An operator must see at a glance whether a breaker's closing spring is charged, from a marker on the end of the crank pin that loads it. The pin is 30 mm in diameter with an M6 thread in its end, and it circles at a radius of 100 mm, stopping at the right when the spring is run down and at the left when it is charged. Fixed 22 mm in front of the pin's end is a guard with a group of upright slots at each of those places, 54 mm wide and 70 mm high over all; the marker turns with the pin, gets shaken at every closing, and is needed 300 times a year.

The pin turns half round between its two stops, so any shape with an up and a down would look different at each. A disc looks the same and can be fitted at any angle.

I make it 64 mm across, which fills the 54 mm width of a slot group and, in the middle, nearly all its height. The other group, 200 mm away, stays empty.

It is laser-cut from 1.52 mm aluminium 5052 and painted yellow to stand out against the steel behind it. It weighs about 13 g, so the shock of closing puts little load on its single screw. The 6.6 mm hole in the middle clears the M6 thread. Disc and screw head together take about 5 mm of the 22 mm in front of the pin, so both pass well behind the guard.

The model, in CadQuery:

```python
"""Charge flag. It rides on the crank pin, close behind the guard's slots."""

import cadquery as cq

CLEAR = {4: 4.5, 5: 5.5, 6: 6.6, 8: 9, 10: 11, 12: 13.5, 16: 17.5, 20: 22, 24: 26}  # clearance holes
SHEET_T = 1.52
CHARGE_FLAG_D = 64

bore = CLEAR[6]
d = CHARGE_FLAG_D
length = SHEET_T

result = cq.Workplane("XY").circle(d / 2).circle(bore / 2).extrude(length)
```
